At the rear end of a 24,000 rpm spindle, springs push the bearing's inner ring off the shaft with 320 N, and this part must hold the ring on and pass that pull to the shaft. Measured forward from the bearing's rear face, the shaft ends at 0.5 mm, with a 60 degree countersink 9.5 mm wide and an M8 x 1.25 left-hand thread usable to 15.5 mm; the inner ring has a 15 mm bore with a 0.3 mm chamfer and is 20.6 mm across, and a fixed seal begins at 21.1 mm. A fixed lid stands 6 mm behind the bearing, the shaft turns clockwise seen from the rear, and a repair shop must undo the part with a common socket inside a 32 mm bore. Plan for 5,000 a year.

An ordinary M8 head, 13 mm across flats, would find no flat seat on the ring, whose chamfered bore opens to 15.6 mm. I therefore turn a special bolt from 17 mm hexagon bar, which gives the spanner flats without milling.

Its 17 mm seating face reaches 0.7 mm onto the ring beyond the chamfer: 320 N on 36 mm² is 9 MPa. The corners measure 19.6 mm, so they turn inside the ring's own 20.6 mm and miss the seal. The head is 5 mm high and leaves 1 mm to the lid.

The shank is 12 mm long and has about 9 mm of full thread in the shaft. A groove 2 mm wide and 6.3 mm across lets the thread run out below the head, so the head seats squarely. The preload stresses it by 320 / 31.2 = 10 MPa, before tightening, which C45 carries easily. The bolt is blackened.

Bearing drag pulls the head anticlockwise against the shaft, and that tightens a left-hand thread.

The model, in OpenSCAD:

```openscad
// Shaft bolt.

$fn = 96;

EDGE = 0.5;
BOLT_D = 8;
BOLT_L = 12;
BOLT_AF = 17;
BOLT_HEAD = 5;
BOLT_NECK = 6.3;
BOLT_RELIEF = 2;

// Outline as [diameter, z], from the tip up to the top of the head
BOLT_OUT = [
    [BOLT_NECK, -BOLT_L],
    [BOLT_D, 1 - BOLT_L],
    [BOLT_D, -BOLT_RELIEF],
    [BOLT_NECK, -BOLT_RELIEF],
    [BOLT_NECK, 0],
    [BOLT_AF, 0],
    [BOLT_AF + 3, EDGE],
    [BOLT_AF + 3, BOLT_HEAD - 1],
    [BOLT_AF - 0.5, BOLT_HEAD]
];

module half_section(outside) {
    polygon(concat(
        [[0, outside[0][1]]],
        [for (p = outside) [p[0] / 2, p[1]]],
        [[0, outside[len(outside) - 1][1]]]
    ));
}

module bolt() {
    intersection() {
        linear_extrude(height = 3 * BOLT_L, center = true)
            circle(d = BOLT_AF / cos(30), $fn = 6);
        rotate_extrude()
            half_section(BOLT_OUT);
    }
}

bolt();
```
